Please design the driven axle of a 6 g toy car. Positions are from the car's middle, in mm.

It turns in two plastic bearings of 1.08 bore, each 2 long including a 0.3 chamfer at the mouth, whose outer ends lie at 8.05 on the left and 10.15 on the right. On the left it is driven by a gear of 0.985 bore, from 8.3 to 10.4. Both wheels have blind bores of 0.985 with their floors at 13.5, and the axle must reach them. The wheels' bores begin at 10.9, and their tyres are centred at 12.85.

The axle goes in from the left with the gear and left wheel already on it. The right wheel follows.

Drive torque peaks at 0.25 mNm. A hand pressing above one wheel can put 20 N on it. Use is indoors, handled by children. 100,000 a year.

A plain 1.0 mm wire, 27 mm long, reaches both bore floors and runs with 0.08 mm of play in the bearings. Steps or shoulders are not needed, since the wheels locate themselves against its ends.

The wire is cut to length, knurled and nickel plated. The knurls stand at 1.05 mm, enough to bite into 0.985 mm plastic yet able to pass the 1.08 mm bearings. The left one is 5 mm long to serve both gear and wheel; the right one is 2.6 mm. Chamfers of 0.2 mm guide each end into its bore.

The press on one wheel decides the material. Allowing for the bearing's 0.3 mm mouth chamfer, the lever is 5.1 mm, and 20 × 5.1/0.098 gives 1,040 MPa. Soft steel would bend, so I use hard-drawn C45 wire. Even that is near its limit and needs a test.

The model, in CadQuery:

```python
"""Rear axle. +z is the car's left. The knurls are not modelled; the long one, for gear and rim, goes at +z."""

import cadquery as cq

AXLE_D, AXLE_POINT = 1.0, 0.2
REAR_AXLE_L = 27
length = REAR_AXLE_L

rod = (
    cq.Workplane("XY")
    .circle(AXLE_D / 2)
    .extrude(length / 2, both=True)
    .faces("<Z or >Z")
    .edges()
    .chamfer(AXLE_POINT)
)

result = rod
```
